This shaft carries a robot's head and turns it 45 degrees each way. Heights are from the top face of the neck's bearing housing. Two ball bearings, 20 mm bore and 7 mm wide, have their lower faces at -7 and -37 mm; the upper one is a press fit, and the lower one must slide on. A loose spacer, 23 mm long with a 20.2 mm bore, stands between their inner rings. A 19 mm tall gear with a 20 mm bore stands on the upper bearing's inner ring, drives with up to 6 N m, and has an M4 set screw at +8.5 mm. The head's yoke and the 3 mm floor of the neck's cover rest at +126 mm and are held by four M4 screws on 32 x 16 mm. Three thin cables, about 10 mm together, must pass up the middle. A guest may push the head sideways with 30 N at up to +348 mm. We need 100 a year.

Cables up the middle call for a hollow shaft, and the light loads allow aluminium 6061-T6, turned from bar. The bore is 14 mm. It is weakest inside the gear, where a flat for the set screw begins at +3.5 mm. There the push bends it with 30 × 345 = 10,350 N mm; over 577 mm³ that is 18 MPa.

The journal is 20.005 mm under the upper bearing and the gear, and 19.985 mm below them, so the upper bearing slides freely until it reaches its press seat. Above the gear the shaft steps up to 26 mm. This shoulder presses gear and inner rings down as one stack, and a circlip in a 19 mm groove under the lower bearing closes it.

A flat, 0.7 mm deep and 10 mm long, gives the set screw a face to bear on, so the gear doesn't rely on friction alone. The top flange is 46 mm wide and 6 mm thick, with four M4 threads for the yoke.

The part in CadQuery (millimetres):

```python
"""Pan shaft. Its lower end is at z = 0, 42 mm below the top face of the bearing housing.
MAST_TOP, SHAFT_Z and the other heights among the constants are from the ground."""

import cadquery as cq

PLATE_T = 4
MAST_TOP = 1140
PAN_BEARING = (20, 23.8, 32, 7)
HOUSING_FLANGE_T = 8
HOUSING_L = 40
HOUSING_LIP = 3
SHAFT_BORE, SHAFT_STEP_D, SHAFT_FLANGE_D, SHAFT_FLANGE_T, SHAFT_Z, SHAFT_TOP, SHAFT_FLAT = 14, 26, 46, 6, 1110, 1278, 9.3
CLIP_GROOVE = (19, 1.3)  # DIN 471 20 x 1.2
GEAR_TOP = 1171
SET_SCREW_Z = 1160.5
YOKE_PITCH = (32, 16)

NECK_PLATE_TOP = MAST_TOP + PLATE_T
HOUSING_TOP = NECK_PLATE_TOP + HOUSING_FLANGE_T
BEARING_LEVELS = (HOUSING_TOP - HOUSING_L + HOUSING_LIP, HOUSING_TOP - PAN_BEARING[3])

JOURNAL_D, SLIDE_D, FLAT_L = PAN_BEARING[0] + 0.005, PAN_BEARING[0] - 0.015, 10  # k5 under the upper bearing, g6 below it

r, step, flange, bore = JOURNAL_D / 2, SHAFT_STEP_D / 2, SHAFT_FLANGE_D / 2, SHAFT_BORE / 2
groove, shoulder, top = BEARING_LEVELS[0] - SHAFT_Z, GEAR_TOP - SHAFT_Z, SHAFT_TOP - SHAFT_Z
slide, seat = SLIDE_D / 2, BEARING_LEVELS[1] - SHAFT_Z

clip_groove = (
    cq.Workplane("XY", origin=(0, 0, groove - CLIP_GROOVE[1]))
    .circle(step)
    .circle(CLIP_GROOVE[0] / 2)
    .extrude(CLIP_GROOVE[1])
)
flat = cq.Workplane("XY", origin=(SHAFT_FLAT, 0, SET_SCREW_Z - SHAFT_Z)).box(
    step - SHAFT_FLAT, SHAFT_STEP_D, FLAT_L, centered=(False, True, True)
)

shaft = (
    cq.Workplane("XZ")
    .polyline([
        (bore + 0.5, 0), (slide - 0.5, 0), (slide, 0.5), (slide, seat - 1), (r, seat), (r, shoulder),
        (step, shoulder), (step, top - SHAFT_FLANGE_T), (flange, top - SHAFT_FLANGE_T), (flange, top - 0.5),
        (flange - 0.5, top), (bore + 0.5, top), (bore, top - 0.5), (bore, 0.5),
    ])
    .close()
    .revolve(360, (0, 0, 0), (0, 1, 0))
    .cut(clip_groove)
    .cut(flat)
    .faces(">Z")
    .workplane(origin=(0, 0, top))
    .rarray(*YOKE_PITCH, 2, 2)
    .hole(4, SHAFT_FLANGE_T)
)

result = shaft
```
